- The yoke of a bearing heater swings 90° on this upright part and can be lifted off it.
- Datum: the swing axis, at the height of the core's pole faces; z up.
- Yoke: two dry bushes, bore 20 mm, at z = 5 to 20 and 40 to 55. It rests on a bronze washer, 26 mm outside, 23.2 mm bore and 2 mm thick, whose underside is at z = 2.5.
- Stop bracket: 12 mm thick, cupped to a 24 mm diameter, at z = -12 to 0.
- Support arm: joins from the core's side, with a flat end 10.5 mm from the axis, z = -74 to -24.
- Load: normally a bearing of up to 30 kg at the yoke's free end, 150 N m with the yoke's own weight. If 150 kg and the 14.5 kg yoke hang on the hinge alone, 164.5 × 9.81 × 0.2225 = 359 N m. It must not bend permanently.
- Swarf and grease about; the bushes run without oil.
- Yearly need: 400.

The bushes set the pin at 20 mm, with a section modulus of 785 mm³. 359 N m then gives about 460 N/mm², so S355 would stay bent. Heat-treated 42CrMo4 holds it.

Pin, collar and support are turned from one bar, so there is no joint where the bending is highest. A 1.5 mm fillet eases the step from pin to collar; the washer's 23.2 mm bore clears it. The collar is 26 mm across, like the washer, and 2.5 mm thick.

The pin ends at z = 56, so with its 1 mm chamfer it fills the upper bush to the top and still leads the yoke on. It is ground after welding, then nickel plated against rust, to a running fit in the bushes.

Below the collar the support is 24 mm in diameter and 74 mm long. A flat, 10.5 mm from the axis, is milled over its lowest 50 mm. It seats the arm squarely, and the step at its upper end sets the arm's height.

The model, in OpenSCAD:

```openscad
// Pivot post. Support, collar and pin in one, with a flat that seats the support arm, here called the tongue. Origin: under the collar.

$fn = 96;

POLE_H = 351;
HINGE_H = 302;
SUPPORT_D = 24;
SUPPORT_L = 74;
PIN_D = 20;
PIN_H = 56;
PIN_PLAY = 0.05;
PIN_FILLET = 1.5;
COLLAR_D = 26;
COLLAR_T = 2.5;
PIN_CHAMFER = 1;
TONGUE_H = 50;
POST_FLAT = 10.5;
FLAT_TOP = HINGE_H + TONGUE_H / 2 - POLE_H;
eps = 0.01;

// Half section of the post, from the foot of the support to the tip of the pin
module profile() {
    support_r = SUPPORT_D / 2;
    collar_r = COLLAR_D / 2;
    pin_r = (PIN_D - PIN_PLAY) / 2;  // 20 f7 once plated, for ISO 3547 bushes

    polygon(concat(
        [
            [0, -SUPPORT_L],
            [support_r - PIN_CHAMFER, -SUPPORT_L],
            [support_r, -SUPPORT_L + PIN_CHAMFER],
            [support_r, 0],
            [collar_r, 0],
            [collar_r, COLLAR_T]
        ],
        // fillet between collar and pin
        [for (i = [0 : 24]) let (a = 270 - 90 * i / 24)
            [pin_r + PIN_FILLET * (1 + cos(a)), COLLAR_T + PIN_FILLET * (1 + sin(a))]],
        [
            [pin_r, PIN_H - PIN_CHAMFER],
            [pin_r - PIN_CHAMFER, PIN_H],
            [0, PIN_H]
        ]
    ));
}

difference() {
    rotate_extrude() profile();

    // flat for the tongue
    translate([-SUPPORT_D, -SUPPORT_D, -SUPPORT_L - eps])
        cube([SUPPORT_D - POST_FLAT, 2 * SUPPORT_D, FLAT_TOP + SUPPORT_L + eps]);
}
```
